A hub motor's fixed axle must be held from below against the arm that carries it, so that it neither turns nor works loose. The axle is 17 mm across with two flats 14 mm apart, 22.4 mm long between shoulders; the arm above is 22 mm thick, ends 0.5 mm above the lower flat and has two M6 threads, 16 mm to each side of the axle, tightened to 8 Nm or about 7 kN each, and the motor's brake lies 0.8 mm beyond the arm's outer face. The motor reacts with up to 9 Nm and the wheel may carry 780 N, 55 mm outward of the arm's middle; there is free space below down to the floor, 63 mm under the lower flat, and we build 600 a year for dry indoor use.

The screws set the load, not the wheel. Together they press 14 kN on flats 9.6 mm wide, which holds about 14,000 × 9.6 / 3 = 45 Nm before an edge starts to lift, against 9 Nm from the motor. The wheel tilts the axle with 780 × 55 = 43 Nm. Both screws stand on the middle line of the 22 mm, so the bar can rock on them and only the arm's seat resists: it holds 14,000 × 22 / 6 = 51 Nm before an edge starts to lift, which is enough but leaves little over.

The clamp is a plain bar bent by its own screws. If the axle bore only on the middle line, the moment would be 7,000 × 16 = 112 Nm. A section of 22 × 12 mm then sees 212 MPa. S235 would leave almost nothing, so it is S355.

The width of 22 mm matches the arm: it drops between the axle's shoulders with 0.4 mm to spare and stays clear of the brake. The length of 50 mm leaves metal outside the two 6.6 mm holes. It is laser cut from 12 mm plate, drilled, tumbled and zinc plated.

CAD program (CadQuery, mm):

```python
"""Axle clamp. Its underside is z = 0, its top bears on the axle's lower flat, and y runs along the axle."""

import cadquery as cq


def both(*points):
    """Each point, followed by its mirror image on the other side of the axle."""
    return [(side * p[0], *p[1:]) for p in points for side in SIDES]


SIDES = (1, -1)  # the two sides of the axle
CLEAR = {3: 3.4, 4: 4.5, 5: 5.5, 6: 6.6, 8: 9}  # ISO 273, medium
ARM_T = 22
CLAMP = (50, ARM_T, 12)
CLAMP_HOLES = both((16, 0))

clamp = (
    cq.Workplane("XY")
    .box(*CLAMP, centered=(True, True, False))
    .edges("|Z")
    .fillet(4)
    .faces(">Z")
    .workplane(origin=(0, 0, 0))
    .pushPoints(CLAMP_HOLES)
    .hole(CLEAR[6])
)

result = clamp
```
